This shaft joins a reducer to the driven wheel of a 1,000 kg pallet truck and carries the wheel's load. Positions run outward from the reducer's face.

1. Reducer: hollow output of 30 mm bore, 40 mm deep, with an 8 mm keyway. It may take torque only.
2. Two ball bearings, 30 x 55 x 13 mm, at 3 to 16 and 29 to 42 mm, with a loose tube between them.
3. A second loose tube from 42 to 47 mm.
4. Wheel hub: 25 mm bore, 8 mm keyway, from 47 to 84 mm. A cap with a central M8 screw presses on its outer face and must clamp the whole row.
5. Wheel load 2.6 kN at 57 mm; torque 64 N m rated, 160 peak, both ways.
6. Need: 200 a year.

Everything on the wheel's side is clamped in one row, so the shaft needs a single fixed shoulder. That is a 36 mm collar from 0 to 3 mm, against which the first bearing sits. The diameters step down outward, from 30.01 mm under the bearings to 24.99 mm for a sliding hub, so the bearings pass the hub's seat freely. The 29.97 mm tail slips into the reducer.

The shaft ends at 83.5 mm, half a millimetre inside the hub, so the cap bears on the hub and not on the shaft. The M8 thread is in this end.

The hub's seat is 25 h6 (24.987 to 25.000 mm), because the cap could not clamp the row through a pressed hub. A press of 0.04 mm would grip the hub at about 160 MPa, so that it would take some 40 kN to slide it at a friction of 0.1, and an M8 screw pulls only about 20 kN. On h6 the hub slides up to the second tube, the cap clamps it there, and the key, fitted tightly in both keyways, carries the torque.

C45 is turned from both ends, and the seats are ground. Peak torque gives 52 MPa in the 25 mm section, before the keyseat's notch. Both keyseats are 8 x 32 mm and 4 mm deep, on the same side, so they are milled in one setting. At the hub, 12.8 kN on the key's 24 mm straight flank gives about 180 MPa.

The part in build123d (millimetres):

```python
"""Drive axle."""

from build123d import *

AXLE_BEARING = (30, 55, 13)
AXLE_BEARING_AT = (3, 29)
HUB_START = 47
HUB_END = 84
HUB_BORE = 25
HUB_PLAY = 0.01  # 25 h6, so that the cap can push the hub home
COLLAR_D = 36
AXLE_THREAD_L = 22
AXLE_TAIL_D, AXLE_TAIL_L = 30, 38
KEY_W = 8
KEY_H = 7
KEY_L = 32
KEY_DEPTH = 4
KEYS_AT = (65, -19)
SEAT_PRESS = 0.01
LEAD_IN = 0.5
X = Vector(1, 0, 0)
Z = Vector(0, 0, 1)


def turned(points):
    """Half the section of a round piece, from (diameter, z) pairs."""
    with BuildSketch(Plane.XZ) as section:
        Polygon(*[(d / 2, z) for d, z in points], align=None)
    return section.sketch


def axle_profile():
    """From the reducer's end over the collar to the wheel's end. The bearing seat is k5, the hub's seat is h6, and the reducer slides on."""
    journal, collar, step, end = AXLE_BEARING[0] + SEAT_PRESS, AXLE_BEARING_AT[0], HUB_START - 1, HUB_END - 0.5
    tail, seat = AXLE_TAIL_D - 0.03, HUB_BORE - HUB_PLAY
    return [(tail - 2, -AXLE_TAIL_L), (tail, 1 - AXLE_TAIL_L), (tail, 0), (COLLAR_D, 0), (COLLAR_D, collar), (journal, collar), (journal, step - LEAD_IN),
            (journal - 2 * LEAD_IN, step), (seat, step), (seat, end - LEAD_IN), (seat - 2 * LEAD_IN, end)]


KEY_SEATS = list(zip((HUB_BORE, AXLE_TAIL_D), KEYS_AT))

end = axle_profile()[-1][1]
with BuildPart() as axle:
    revolve(turned([(0, -AXLE_TAIL_L), *axle_profile(), (0, end)]), Axis.Z)
    with Locations((0, 0, end)):
        Hole(8 / 2, AXLE_THREAD_L)
    for d, z in KEY_SEATS:
        with BuildSketch(Plane((d / 2 - KEY_DEPTH, 0, z), Z, X)):
            SlotOverall(KEY_L, KEY_W)
        extrude(amount=KEY_H, mode=Mode.SUBTRACT)

result = axle.part
```
